- Closes the open lower end of an inversion table's sliding boom, beside the user's feet.
- Boom: 31.75 mm square steel tube, 2 mm wall, outer corners 3 mm in radius, inner corners 1 mm, sawn square and painted.
- At the longest setting this end hangs just above the floor. If the table is tipped forward it lands there, so it mustn't scratch the floor.
- It has to stay in through knocks and be fitted by hand or with a mallet.
- One per table, 10,000 a year.

A soft moulded plug covers the sawn edge and is kind to a floor, so I choose LDPE. It is injection moulded and parted under the head.

The head matches the tube's 31.75 mm outline, stands 4 mm proud and has a 2 mm rounded edge. The skirt goes 14 mm in. It is 28 mm square under the head against a 27.75 mm bore, and tapers to 27.77 mm at the tip. That is still a hair over the bore, so the plug is set square on the tube and started with a firm push or a tap of the mallet. Eight small ribs stand 0.7 mm over the bore across the plug. They crush as it goes in, which takes up the tube's tolerance and the paint.

The inside is hollow, with a skirt and roof of about 2 mm, so the head cools with little sinking.

The part in OpenSCAD (millimetres):

```openscad
// Boom plug.

$fn = 96;

CORNER = 3;
SNUG = 0.25;
RIBBED = 0.7;
RIB_R = 1;
BOOM = 31.75;
BOOM_WALL = 2;
PLASTIC = 2.2;

w = BOOM;
h = BOOM;
wall = BOOM_WALL;
head = 4;
depth = 14;
edge = 2;

skirt = [w - 2 * wall + SNUG, h - 2 * wall + SNUG];
ribs = [for (side = skirt) side + RIBBED - SNUG - 2 * RIB_R];
skirt_corner = CORNER - wall + 0.3;
seat = 3;

eps = 0.01;
arc_steps = 24;

// A block spanned by four round corner posts, each revolved from a profile.
module rounded_block(w, h, corner, profile) {
    hull()
        for (x = [-1, 1], y = [-1, 1])
            translate([x * (w / 2 - corner), y * (h / 2 - corner), 0])
                rotate_extrude()
                    polygon(profile);
}

module crush_ribs(length, dx, dy) {
    for (x = [-dx / 2, dx / 2], y = [-dy / 2, dy / 2])
        translate([x, y, -length])
            cylinder(h = length + eps, r1 = RIB_R - RIBBED / 2, r2 = RIB_R);
}

// A drafted block with a rounded top edge.
module plug_block(w, h, corner, bottom, top, taper, edge) {
    // centre of the edge rounding, tangent to the drafted wall and the top
    arc_x = corner - edge / cos(taper) - (top - bottom - edge) * tan(taper);
    arc_z = top - edge;

    rounded_block(w, h, corner, concat(
        [[0, bottom], [corner, bottom]],
        [for (i = [0 : arc_steps])
            let (a = taper + (90 - taper) * i / arc_steps)
            [arc_x + edge * cos(a), arc_z + edge * sin(a)]],
        [[0, top]]
    ));
}

// Straight at the seat, drafted below it.
module skirt_block() {
    rounded_block(skirt[0], skirt[1], skirt_corner, [
        [0, -depth],
        [skirt_corner - (depth - seat) * tan(0.6), -depth],
        [skirt_corner, -seat],
        [skirt_corner, eps],
        [0, eps]
    ]);
}

module cavity() {
    plug_block(skirt[0] - 3.6, skirt[1] - 3.6, 1, -depth - eps, head - PLASTIC, 0.6, 0.5);
}

difference() {
    union() {
        plug_block(w, h, CORNER, 0, head, 1, edge);
        skirt_block();
        crush_ribs(depth - 2, ribs[0], ribs[1] / 2);
        crush_ribs(depth - 2, ribs[0] / 2, ribs[1]);
    }
    cavity();
}
```
